In a vane motor's reduction this gear takes the drive from the rotor and passes it on. Datum: top of the collar on its fixed 1.0 mm pin.
- Room along the pin: 5.1, up to a steel plate.
- Driven by the rotor's pinion: module 0.25, 9 teeth, 25° pressure angle, shift +0.3, centres 5.125. The pinion's end is 4.5 to 5.1 up, as the rotor floats. Reduction 3.56.
- Drives a wheel: module 0.3, 25 teeth, shift -0.3, centres 5.4, between 2.0 and 3.25 up. Reduction 2.27.
- That wheel also lies under this gear's larger one. Both float and tilt, and they mustn't touch.
- Worst torque 4.1 mN m, when the vane is forced by hand; up to 240 rpm, both ways.
- Greased for life; damp air, 5 to 60 °C.

The wheel that this gear drives lies under its own larger one, so the large wheel goes at the top, 3.65 to 4.75 mm from the gear's foot. The reduction gives it 32 teeth, and a shift of -0.3 closes the centres at 5.125 mm. The small pinion below has 11 teeth and starts 0.2 mm under the wheel it drives, so float doesn't uncover the teeth.

Both are one acetal moulding, which keeps its size in damp air and runs well on steel. The thinnest long wall, in the hub below the pinion, is 0.68 mm.

The gear is 4.9 mm long and floats 0.2. Between the two overlapping wheels I leave 0.45 mm for float and tilt. A plain 2.4 mm hub reaches down to the collar, and a 2 mm boss, 0.15 high, takes the thrust at the top. The gate sits in a well 0.25 mm deep in the wheel's face, so its stub touches nothing.

CAD program (build123d, mm):

```python
"""First gear."""

from math import acos, cos, degrees, pi, radians, sin, tan
from build123d import *

T = 0.8
RUN_PLAY = 0.05  # of rotor, gears and pivot in their bearings
END_FLOAT = 0.2  # of each gear, under and over it together
LEAD_IN = 0.3
POINT = 0.2  # a side, over the length of the lead-in, on pins and in their bores
CAN_H = 19
LABEL_T = 0.1
BOBBIN_H = 4.3
PIP_H = 0.1  # as it sits
MESHES = ((0.25, 9, 32, -0.3), (0.3, 11, 25, -0.3), (0.3, 11, 28, -0.3), (0.3, 9, 28, 0))
PRESSURE_ANGLE = 25  # for thick roots
PINION_SHIFT = 0.3  # modules
PINION_ADDENDUM = 0.9  # modules
WHEEL_ADDENDUM = 1.05  # modules
DEDENDUM = 1.3  # modules
BACKLASH = 0.05
WHEEL_WS = (1.1, 1.25, 1.5)  # of the first, second and third gear
WHEEL_GAP = 0.45  # between wheels that overlap: the end float, the tilt and 0.15 to spare
GEAR_1_HUB_D = 2.4
BOSS_D = 2  # the thrust ends of the first and second gear
WELL_W = 0.8  # each gate lies in a well, clear of bores and thrust faces
WELL_DEPTH = 0.25
WELL_SPANS = ((1.7, 2.9), (0.95, 2.4), (1.7, 2.9), (2.4, 3.6))  # from the axes of the three gears and the output gear
PIN_D = 1  # hard-drawn wire, held at both ends
PIN_COLLAR_H = 0.3
CAN_Z = LABEL_T
TOP_Z = CAN_Z + CAN_H
FRONT_PLATE_Z = TOP_Z - T
REAR_BOBBIN_Z = CAN_Z + T + PIP_H
MIDDLE_Z = REAR_BOBBIN_Z + BOBBIN_H + T
FRONT_BOBBIN_Z = MIDDLE_Z + T + PIP_H
GEAR_PLATE_Z = FRONT_BOBBIN_Z + BOBBIN_H + T
GEAR_FLOOR_Z = GEAR_PLATE_Z + T
GEAR_BORE = PIN_D + RUN_PLAY
GEAR_H = FRONT_PLATE_Z - GEAR_FLOOR_Z - PIN_COLLAR_H - END_FLOAT
GEAR_2_WHEEL_Z = WHEEL_WS[2] + WHEEL_GAP
GEAR_1_WHEEL_Z = GEAR_2_WHEEL_Z + WHEEL_WS[1] + WHEEL_GAP
BASE = (Align.CENTER, Align.CENTER, Align.MIN)


def polar(r, angle, centre=(0, 0)):
    return (centre[0] + r * cos(radians(angle)), centre[1] + r * sin(radians(angle)))


def spun(profile):
    """A profile of (r, z) corners, revolved about z."""
    with BuildPart() as piece:
        with BuildSketch(Plane.XZ):
            Polygon(profile)
        revolve(axis=Axis.Z)
    return piece.part


def involute_gear(module, teeth, shift, addendum):
    """The outline of a spur gear with one tooth on +x. Each root is one arc, tangent to both flanks at their feet."""
    alpha = radians(PRESSURE_ANGLE)
    pitch_r, pitch = module * teeth / 2, 360 / teeth
    base_r, tip_r = pitch_r * cos(alpha), pitch_r + module * (shift + addendum)
    root_r = pitch_r + module * (shift - DEDENDUM)
    thickness = module * (pi / 2 + 2 * shift * tan(alpha)) - BACKLASH / 2

    def roll(r):
        return acos(min(base_r / r, 1))

    def half(r):
        return degrees(thickness / (2 * pitch_r) + tan(alpha) - alpha - tan(roll(r)) + roll(r))

    foot_r = root_r
    for _ in range(20):
        gap = radians(pitch / 2 - half(foot_r))
        foot_r = root_r * cos(roll(foot_r) + gap) / (cos(roll(foot_r)) - sin(gap))
    radii = [foot_r + (tip_r - foot_r) * f for f in (0, 0.15, 0.4, 0.7, 1)]
    with BuildSketch() as gear:
        with BuildLine():
            for a in [k * pitch for k in range(teeth)]:
                for side in (-1, 1):
                    Spline([polar(r, a + side * half(r)) for r in radii])
                ThreePointArc(polar(tip_r, a - half(tip_r)), polar(tip_r, a), polar(tip_r, a + half(tip_r)))
                ThreePointArc(polar(foot_r, a + half(foot_r)), polar(root_r, a + pitch / 2), polar(foot_r, a + pitch - half(foot_r)))
        make_face()
    return gear.sketch


def pinion_of(mesh):
    module, pinion, _, _ = MESHES[mesh]
    return involute_gear(module, pinion, PINION_SHIFT, PINION_ADDENDUM)


def wheel_of(mesh):
    module, _, wheel, shift = MESHES[mesh]
    return involute_gear(module, wheel, shift, WHEEL_ADDENDUM)


def gear_bore():
    """A gear's bore, with a lead-in at the end that meets the pin."""
    r = GEAR_BORE / 2
    return spun([(0, 0), (r + POINT, 0), (r, LEAD_IN), (r, GEAR_H), (0, GEAR_H)])


def gate_well(gear, face):
    """The well for a gate's stub, on +x in the end face at this height."""
    start, end = WELL_SPANS[gear]
    with BuildPart() as well:
        with BuildSketch(Plane.XY.offset(face)):
            with Locations(((start + end) / 2, 0)):
                RectangleRounded(end - start, WELL_W, WELL_DEPTH)
        extrude(amount=WELL_DEPTH, both=True)
    return well.part


hub, top = GEAR_2_WHEEL_Z - END_FLOAT, GEAR_1_WHEEL_Z + WHEEL_WS[0]
with BuildPart() as gear:
    Cylinder(GEAR_1_HUB_D / 2, hub, align=BASE)
    extrude(Plane.XY.offset(hub) * pinion_of(1), GEAR_1_WHEEL_Z - hub)
    extrude(Plane.XY.offset(GEAR_1_WHEEL_Z) * wheel_of(0), WHEEL_WS[0])
    with Locations((0, 0, top)):
        Cylinder(BOSS_D / 2, GEAR_H - top, align=BASE)
    add([gear_bore(), gate_well(0, top)], mode=Mode.SUBTRACT)

result = gear.part
```
